Needed once a year: a cover for the underside of a small two-wheeled robot's base, which ties the lower edges of its two side plates and keeps most floor dirt out of the base. The side plates are 6.35 mm thick, centred 49.2 mm each side of the middle, and their lower edges are flat for 110 mm. Each has two 6-32 threads, 35 mm ahead of and behind the middle. Rotating wheel parts begin 55.5 mm from the middle on both sides. The edges are 60 mm above the floor and the robot leans 20° about an axle 76 mm up, with 35 mm to stay clear. If it grounds on an obstacle, the cover may carry the whole weight, 37 N, in its middle.

A flat sheet does all of this, so it is laser-cut from 5052 aluminium and deburred, with no bends.

It is 107.7 mm wide, which covers both side plates with 1.5 mm over and stays 1.6 mm from the rotating parts. Its 110 mm length ends where the plates' flat edges end; a longer sheet would dip nearer the floor in a lean. As it is, its front edge is 40 mm up at 20°.

Thickness is 2.28 mm. Grounded on its middle, it bends as a strip between the screw rows: 37 × 98 / 4 = 910 N mm over a section modulus of 95 mm³, or about 10 MPa, far below the sheet's yield.

Four 3.9 mm holes pass the 6-32 screws with some play for the side plates' spacing.

CAD program (build123d, mm):

```python
"""Belly plate."""

from build123d import *

UNC6_CLEAR = 3.9
PLATE_X, PLATE_T, PLATE_L = 46, 6.35, 146  # inner face of a side plate
PLATE_CORNER = 18
BELLY_SCREW_Y = (-35, 35)
EDGE_X = PLATE_X + PLATE_T / 2
BELLY_T, BELLY_L = 2.28, PLATE_L - 2 * PLATE_CORNER
BELLY_SCREWS = [(s * EDGE_X, y) for s in (1, -1) for y in BELLY_SCREW_Y]


def belly_plate_outline():
    with BuildSketch() as outline:
        RectangleRounded(2 * (PLATE_X + PLATE_T) + 3, BELLY_L, 2)
        with Locations(*BELLY_SCREWS):
            Circle(UNC6_CLEAR / 2, mode=Mode.SUBTRACT)
    return outline.sketch


with BuildPart() as plate:
    extrude(belly_plate_outline(), amount=BELLY_T)

result = plate.part
```
